Two fixed uprights, their backs 642 mm apart, guide the moving inner mast of a driverless forklift, whose rollers are 107.7 mm in diameter and 33 mm wide; they are sold in graded diameters and picked to suit the channel. On each side two rollers, 607 mm apart, run up and down 975 mm; the lower one starts with its centre 62.6 mm above the foot plate, and a roller presses forwards or backwards with up to 25 kN. A lidar housing is held to the back of each upright by M8 screws at 1,414.6 and 1,639.6 mm above that plate, and a cable clip by an M6 screw at 1,344.6 mm, 38 mm to the rear of the middle; the truck must pass a 2.2 m door, and 400 uprights are needed a year.

At full lift the upper roller's centre stands 62.6 + 607 + 975 = 1,645 mm up, and its rim 54 mm higher. A length of 1,710 mm keeps the whole roller inside the guide, well under the door.

The section is a steel channel 146 x 57 mm with 19 mm walls, sawn to length in S355. Between its flanges are 107.95 mm, which gives the roller 0.25 mm of play, and the flanges are deep enough to support its full 33 mm. Line contact at 25 kN comes to about 720 MPa, so the full width is needed. The raceways stay as rolled. Rolling can vary the gap by more than the 0.25 mm of play, so the rollers' grade is chosen after the gap has been measured.

The only machining is in the back: two M8 threads, and an M6 thread on both sides of the middle. The second M6 hole is spare, but it lets the same part serve left and right.

The part in CadQuery (millimetres):

```python
"""Outer channel."""

import cadquery as cq

P25 = 25.4

BELLY_Z = 50
MAST_W, MAST_H, MAST_WALL = 146.05, 57.15, 19.05
MAST_Z = BELLY_Z + P25
MAST_TOP = 1785
CABLE_CLIP_AT = (-38, 1420)
POD_BOX_Z = 1440
POD_BOX_SCREWS = (50, 275)


def mirrored(*half):
    """The corners of a right half, followed by those of the left."""
    return [*half, *((-c[0], *c[1:]) for c in reversed(half))]


def channel(w, h, wall):
    """The section: its back lies on the x axis, the flanges point to +y."""
    corners = mirrored((w / 2, 0), (w / 2, h), (w / 2 - wall, h), (w / 2 - wall, wall))
    return cq.Workplane("XY").polyline(corners).close()


clip_x, clip_z = CABLE_CLIP_AT

rail = (
    channel(MAST_W, MAST_H, MAST_WALL)
    .extrude(MAST_TOP - MAST_Z)
    .copyWorkplane(cq.Workplane("XZ"))
    .pushPoints([(0, POD_BOX_Z + z - MAST_Z) for z in POD_BOX_SCREWS])
    .circle(8 / 2)
    .cutBlind(-MAST_WALL)
    .copyWorkplane(cq.Workplane("XZ"))
    .pushPoints(mirrored((clip_x, clip_z - MAST_Z)))  # for either hand
    .circle(6 / 2)
    .cutBlind(-MAST_WALL)
)

result = rail
```
